- One sits on each side wall of an inverter housing. It holds three insulating posts, which carry the edge of a copper bus so that its weight doesn't hang on the capacitor terminals.
- Datum: wall's inner face x 0, inwards positive; the posts' seat y 0, rear positive; mid-height z 0.
- Wall: two M5 screws come through from outside at y -14, z ±108. On the right wall, seen from the front, the lower one also holds a pull grip on the outside. The grip's other screw is 86 mm further forward, in the capacitor tray.
- Posts stand on the rear of the seat at x 35.1, z -115, 0 and 115. Each is fixed by a 4.8 mm thread-forming screw from the front. A 4 mm peg, 9 mm from the screw towards one end, stops it turning.
- Load: half of a 6 kg bus, 30 N downwards. On the right wall also the grip: a hand draws the inverter out with 300 N, 32 mm in front of the lower screw and 34 mm below it.
- Capacitors begin at x 55.
- 3,000 a year.

The bus's load is small and acts along the sheet, so stiffness comes cheaply and what counts is fitting both walls with one part number. I fold an angle from 1.9 mm galvanised steel: a 25 mm flange on the wall and a leg 45 mm inwards that carries the posts. It stops 10 mm short of the capacitors.

At 280 mm long, it leaves 25 mm beyond the end posts. Screws and posts are symmetrical about mid-height, so the same piece turned end for end fits the opposite wall; the peg holes turn with it and the posts simply follow.

The wall screws come from outside, where a loose nut would be out of reach once the bracket is in. The flange therefore has two drawn and tapped M5 collars. One of them also takes the grip's screw. Of the 300 N pull, 300 × 54 / 86 = 188 N falls to it, and the grip pries about its edge 10 mm above the screw: 188 × 44 / 10 = 830 N. The 3.3 mm of thread strips at about 4 kN, and the pull presses the flange against the wall. Post holes are 5.5 and peg holes 4.5, both plain. The turret punches all of it flat, and one fold finishes the part.

CAD program (OpenSCAD, mm):

```openscad
/*
Bus bracket, drawn in its place on the housing's right wall.

The wall's inner face is at x 243.1 and inwards is -x; the posts' seat is at y 141, mid-height at z 200.
*/

$fn = 96;
eps = 0.01;

T = 1.9;
CLEAR = [[4, 4.5], [4.8, 5.5], [5, 5.5], [5.5, 6], [6, 6.6], [10, 11]];     // screw, its clearance hole
COLLAR_H = 1.4;
HALF = 245;
INNER = HALF - T;
FLANGE = 25;
GRIP_SCREW_Z = 92;
PEG_D = 4;
PEG_OFF = 9;
SHORT = 25;
TRAY_Y = 28;
CAN_L = 130;
CAN_POST = 6;
CAN_SEAT_H = 2;
CAN_Y = TRAY_Y + CAN_SEAT_H;
BUS_Y = CAN_Y + CAN_L + CAN_POST;                // the plane of all terminals
LEDGE_Y = BUS_Y - SHORT;
LEDGE_Z = 200;
LEDGE_L = 280;
BUS_POST_X = 208;
BUS_POSTS = [for (k = [-1:1]) [BUS_POST_X, LEDGE_Z + k * 115]];
LEDGE_SCREWS = [for (z = [GRIP_SCREW_Z, 2 * LEDGE_Z - GRIP_SCREW_Z]) [LEDGE_Y - 14, z]];

// Drawn and tapped collars.
module collars(points, d) {
    difference() {
        union() {
            children();
            for (p = points)
                translate([INNER - T - COLLAR_H, p[0], p[1]])
                    rotate([0, 90, 0])
                        cylinder(h = COLLAR_H + T / 2, d = d + T);
        }
        for (p = points)
            translate([INNER - T - COLLAR_H - eps, p[0], p[1]])
                rotate([0, 90, 0])
                    cylinder(h = COLLAR_H + T + 2 * eps, d = d);
    }
}

// A hole for each post's screw, and one below it for its peg.
module post_holes(y, points, d) {
    for (p = points, hole = [[0, d], [PEG_OFF, PEG_D]])
        translate([p[0], y - eps, p[1] - hole[0]])
            rotate([-90, 0, 0])
                cylinder(h = T + 2 * eps, d = lookup(hole[1], CLEAR));
}

// A sheet with one upright bend
module sheet() {
    bend = [INNER - 2 * T, LEDGE_Y - 2 * T];
    translate([0, 0, LEDGE_Z - LEDGE_L / 2])
        linear_extrude(height = LEDGE_L)
            polygon(concat(
                [[INNER, LEDGE_Y - FLANGE]],
                [for (a = [0:5:90]) bend + 2 * T * [cos(a), sin(a)]],
                [[BUS_POST_X - 10, LEDGE_Y], [BUS_POST_X - 10, LEDGE_Y - T]],
                [for (a = [90:-5:0]) bend + T * [cos(a), sin(a)]],
                [[INNER - T, LEDGE_Y - FLANGE]]
            ));
}

module bracket() {
    difference() {
        collars(LEDGE_SCREWS, 5) sheet();
        post_holes(LEDGE_Y - T, BUS_POSTS, 4.8);
    }
}

bracket();
```
